Each drive of a therapy robot has a plastic cover, held down by one long screw. A piece is needed between that screw's head and the cover.

Heights are from the cover's flat top, positions from the screw's axis.
- Screw: M4 × 55, head Ø7 × 4, with a Ø9 × 0.8 washer.
- It runs down through the cover into a tapped plate, 5 mm thick, whose top is 34 mm below the datum. It must fill that thread and stand out no more than 3 mm beneath.
- The head must not stand proud of the piece.
- A label, a lamp and an air hole lie round the axis, the nearest of them 16.5 mm from it.
- The only load is the screw's light clamping.
- In plain view of the patient, indoors, wiped daily.
- 40 a year.

The screw's length settles the height. 55 mm, less 0.8 for the washer and 39 down to the underside of the tapped plate, leaves 15.2 mm. I put the washer's seat at 13.2 mm, so the thread is filled and 2 mm of screw stands out below. Washer and head add 4.8 mm, and the cap ends flush with the head at 18 mm.

A diameter of 31 mm stays 1 mm clear of the nearest feature on the cover and spreads the clamping over the plastic. The counterbore is Ø12 for the Ø9 washer, and the hole is Ø4.5.

It is a plain round piece in view, so I turn it from ABS bar. That gives a smoother face than printing and needs no tooling. The top edge has a 0.8 mm chamfer and the foot a 0.4 mm one.

The part in CadQuery (millimetres):

```python
"""Round cap."""

import cadquery as cq

M4_CLEAR = 4.5
LEAD_IN = 0.4
CAP_D = 31
CAP_H = 18
CAP_SINK = (12, 4.8)
CAP_EDGE = 0.8

cap = (
    cq.Workplane("XY")
    .circle(CAP_D / 2)
    .extrude(CAP_H)
    .faces("<Z")
    .edges()
    .chamfer(LEAD_IN)
    .faces(">Z")
    .edges()
    .chamfer(CAP_EDGE)
    .faces(">Z")
    .workplane(origin=(0, 0, CAP_H))
    .cboreHole(M4_CLEAR, *CAP_SINK)
)

result = cap
```
